One side skin of an instrument rack must come off for service, because a long transfer arm is drawn out through that side. The skin needs a fixing along each upright edge.

Requirements:
- The skin is 1.5 mm steel, about 15 kg, and lies between two welded steel posts whose facing sides are 685.8 apart.
- M5 screws pass the skin 13 from each post, at mid-height and 780 above and below it.
- The fixing lies against the skin's inner face. A liner leaves it 30 mm from the post.
- The opening is 1,804 high.
- Screws are undone a few times a year and must need no nut behind.
- Two per rack, 40 a year.

The screws need threads, and a 1.5 mm skin edge needs backing. One strip per post does both. It is S235, so it can be welded to the post before coating.

The strip is 26 wide and 3 thick. Its middle line then falls on the screws, 13 from the post, and it stops 4 short of the liner. Its length is 1,586, which leaves 13 beyond each end screw and fits well inside the opening.

One long strip keeps the three screws at their pitch, where separate tabs would each have to be placed. Three millimetres gives nearly four turns of M5. That is enough for a panel whose weight is 15 × 9.81 / 6 = 25 N a screw.

The outline is laser-cut and left flat. The three holes are then drilled and tapped, and masked during coating.

The model, in CadQuery:

```python
"""Skin tab."""

import cadquery as cq

SKIN_TAB, SKIN_SCREW_Y = 26, (-780, 0, 780)  # a tapped strip on each post

result = (
    cq.Workplane("XY")
    .rect(SKIN_TAB, 2 * max(SKIN_SCREW_Y) + SKIN_TAB)
    .extrude(3)
    .pushPoints([(0, y) for y in SKIN_SCREW_Y])
    .circle(5 / 2)
    .cutThruAll()
)
```
